Four of these line the sides of a steel slider that runs up and down in square tubes and keeps a crane's lifting hooks from turning.

- Slider: 125 mm across the flats, with its corners bevelled by 10 mm, so each face is 105 mm wide. The pad stands on a ledge that is 5.5 mm wide, with at least 43 mm of height above it.
- Screws: two M6 countersunk, 40 mm either side of the middle, at half the pad's height.
- Shims behind it set the play; allow 1 mm for a nominal shim.
- Tube: as-rolled steel, 144 mm inside, with faces that may bow inward. The slider crosses from one tube to another in both directions.
- Torque on the slider: 865 N m, shared by four sides.
- Greasy, wet and cold to −25 °C.
- 600 a year.

Acetal slides on rough rolled steel with little grease and takes up hardly any water. The pad is sawn from strip and milled in one set-up.

It is 8 mm thick, so slider, shims and pads measure 143 mm in a 144 mm tube. The width is 104 mm, because torque is carried near the edges: 865 N m over four sides at about 45 mm is 4.8 kN each. That puts roughly 16 MPa on the loaded half of a land.

The middle 48 mm is cut back by 3 mm, clear of a bowed tube face. Both ends have ramps 4 mm deep, at 30° to the travel, since the slider enters tubes both ways. The screw heads sit 1.2 mm below the surface, so the pad can wear before they touch.

The model, in CadQuery:

```python
"""Slider pad, lying on its back: x runs along the travel (the pad's height), y across the slider's face and z out toward the tube, from the middle of the back."""

from math import radians, tan
import cadquery as cq

RAMP = 30
PAD_W, PAD_L, PAD_T, PAD_LEAD, PAD_SCREW_OFF = 104, 43, 8, 4, 40
PAD_RELIEF_W, PAD_RELIEF = 48, 3  # clears the bow of the tube's faces
PAD_SCREW_SUNK = 1.2
PAD_HOLE_D, PAD_HOLE_SINK = 6.6, 13.44 + 2 * PAD_SCREW_SUNK

half, ramp = PAD_L / 2, PAD_LEAD / tan(radians(RAMP))
relief = (
    cq.Workplane("XY", origin=(0, 0, PAD_T - PAD_RELIEF))
    .box(PAD_L, PAD_RELIEF_W, PAD_RELIEF, centered=(True, True, False))
)

result = (
    cq.Workplane("XZ")
    .polyline([(-half, 0), (half, 0), (half, PAD_T - PAD_LEAD), (half - ramp, PAD_T), (ramp - half, PAD_T), (-half, PAD_T - PAD_LEAD)])
    .close()
    .extrude(PAD_W / 2, both=True)
    .cut(relief)
    .faces(">Z")
    .workplane(origin=(0, 0, PAD_T))
    .pushPoints([(0, -PAD_SCREW_OFF), (0, PAD_SCREW_OFF)])
    .cskHole(PAD_HOLE_D, PAD_HOLE_SINK, 90)
)
```
